In a drone's battery socket, the negative side of the battery connector must be joined to four motor controllers and two smaller consumers. Seven posts with M5 threads end in one plane, z = 0. Positions are x, y in mm.

- Battery connector: (0, 48), with a tag 20 mm wide.
- Motor controllers: (±26, -40) and (±26, -54), 56 A each in hover.
- Spray system and flight computer: (0, 14) and (0, 29), together under 15 A.
- Total: 230 A in hover and 450 A in bursts.
- The positive conductor crosses above, from y -26 to y 4, with its underside at z = 8. Keep at least 3 mm of air to it.
- The closed plastic housing has no cooling, and damp air with traces of crop chemicals may get in.
- 1,000 a year.

All seven posts lie in one plane, so a flat tee joins them without bends: a stem from the connector past the two small consumers, and a crossarm for the four controllers.

The stem carries everything. It is 20 mm wide, like the connector's tag, and 4 mm thick, which leaves 4 mm of air below the positive conductor. At 230 A its 80 mm² carry 2.9 A/mm², and 4 A/mm² beside a screw hole. Over some 90 mm it has about 19 µΩ and makes 1 W of heat, which a closed housing can stand. Aluminium of the same size would make at least 60% more.

The crossarm is 30 mm wide, so that two rows of terminals fit on it. The holes are 5.5 mm.

Laser cutting from plate needs no die at this volume. Tumbling takes off the burrs, and tin keeps the contact faces from corroding.

The model, in OpenSCAD:

```openscad
// Minus bus bar.

$fn = 96;

CLEAR_5 = 5.5;  // ISO 273 clearance hole
BAR_T = 4;
BAR_W = 20;
TAG_Y = 48;
stem = 0;  // stem's x
arm = -47;  // crossarm's y; the model's own underside is z = 0
FEED_POSTS = [[0, 14], [0, 29]];  // for the spray system and for the flight computer

ARM_LEFT = -46;
ARM_RIGHT = 36;
ARM_W = 30;
top = TAG_Y + 9;
OUTER_R = 3;
INNER_R = 2;
eps = 0.01;

// Four screw posts for the motor controllers, two for the spray system and the flight computer, and one for the connector.
bar_posts = concat(
    [for (x = [-26, 26], y = [7, -7]) [x, arm + y]],
    FEED_POSTS,
    [[stem, TAG_Y]]
);

module outline() {
    offset(r = OUTER_R) offset(delta = -OUTER_R)
        offset(r = -INNER_R) offset(delta = INNER_R)
            union() {
                translate([ARM_LEFT, arm - ARM_W / 2])
                    square([ARM_RIGHT - ARM_LEFT, ARM_W]);
                translate([stem - BAR_W / 2, arm])
                    square([BAR_W, top - arm]);
            }
}

module holes(places, d, start, end) {
    for (place = places)
        translate([place[0], place[1], start - eps])
            cylinder(d = d, h = end - start + 2 * eps);
}

difference() {
    linear_extrude(BAR_T) outline();
    holes(bar_posts, CLEAR_5, 0, BAR_T);
}
```
